Behind a welding robot's elbow rides a 3.2 kg wire feeder. It needs a floor that also holds the guard plates around it.

Datum: elbow joint axis at x = z = 0; x forward, y left, z up.
- Support below: top face at z = 128, with M6 screws at x = −150 and −122, y = −52.
- Feeder: stands on the floor, with M6 threads at x = −166 and −122, y = −12 and 26, screwed from below.
- Front guard plate: rear face at x = −100; M5 screws at y = −65, 0 and 65, z = 147.
- Side guard plate: inner face at y = −97; M5 screws at x = −275, −200 and −125, z = 147. It should also fit on the left, at y = 97.
- The feeder accelerates at up to 17 m/s², besides gravity.
- Spatter and dust; 400 a year.

The load is small: 3.2 kg × (9.8 + 17) m/s² = 86 N. What matters is three upright faces square to one floor, so I bend them from a single blank of 3 mm S235.

The floor lies at z = 128. Lips rise 27 mm at the front and on both sides, with their outer faces on the plates' planes. At z = 147 the screws sit well above the bends, so their nuts lie flat inside.

At the two front corners the side lips stop 10 mm short of the front, and the front lip 10 mm short of each side. The bends then do not meet, and no corner needs welding. The lips also stiffen the floor where it runs on behind the feeder, to x = −330.

Both side lips have the same holes, so the guard fits either side. Two further M5 holes in each side lip, at x = −320 and −302, stay free. The laser cuts every hole before bending, and tumbling takes off the burrs before powder coating.

The model, in OpenSCAD:

```openscad
// Feeder tray.

$fn = 96;
eps = 0.1;

// Clearance holes
CLEAR_5 = 5.5;
CLEAR_6 = 6.6;

SHEET = 3.04;
TRAY_X = [-330, -100];
TRAY_HALF = 97;
TRAY_Z = 128;
TRAY_LIP = 27;
TRAY_BOLT_Z = 147;

SIDE_BOLTS = [-320, -302, -275, -200, -125];  // x
FRONT_BOLTS = [-65, 0, 65];                   // y
STAY_TOP_BOLTS = [[-150, -52], [-122, -52]];
FEEDER_BOLTS = [for (x = [-166, -122], y = [-12, 26]) [x, y]];

corner = 10;

// A w by h block to the left of the origin, with its lower right corner rounded.
module rounded(w, h, r) {
    hull() {
        translate([-r, r]) circle(r);
        translate([-w, r]) square([w, h - r]);
        translate([-w, 0]) square([w - r, h]);
    }
}

// The section of a bent sheet: t thick, with inside radius r and its outer corner at the origin.
module bent(base, lip, t, r) {
    difference() {
        rounded(base, lip, r + t);
        translate([-t, t]) rounded(base, lip, r);
    }
}

// Floor and side lips
module trough() {
    translate([TRAY_X[0], 0, TRAY_Z])
        rotate([90, 0, 90])
            linear_extrude(TRAY_X[1] - corner - TRAY_X[0])
                for (side = [0, 1])
                    mirror([side, 0])
                        translate([TRAY_HALF, 0])
                            bent(TRAY_HALF + eps, TRAY_LIP, SHEET, SHEET);
}

module front_lip() {
    translate([TRAY_X[1], 0, TRAY_Z])
        rotate([90, 0, 0])
            linear_extrude(2 * (TRAY_HALF - corner), center = true)
                bent(2 * corner, TRAY_LIP, SHEET, SHEET);
}

module tray_holes() {
    for (p = concat(STAY_TOP_BOLTS, FEEDER_BOLTS))
        translate([p[0], p[1], TRAY_Z - eps])
            cylinder(h = SHEET + 2 * eps, d = CLEAR_6);

    for (y = FRONT_BOLTS)
        translate([TRAY_X[1] - SHEET - eps, y, TRAY_BOLT_Z])
            rotate([0, 90, 0])
                cylinder(h = SHEET + 2 * eps, d = CLEAR_5);

    // Through both side lips
    for (x = SIDE_BOLTS)
        translate([x, 0, TRAY_BOLT_Z])
            rotate([90, 0, 0])
                cylinder(h = 2 * (TRAY_HALF + eps), d = CLEAR_5, center = true);
}

module tray() {
    difference() {
        union() {
            trough();
            front_lip();
        }
        tray_holes();
    }
}

tray();
```
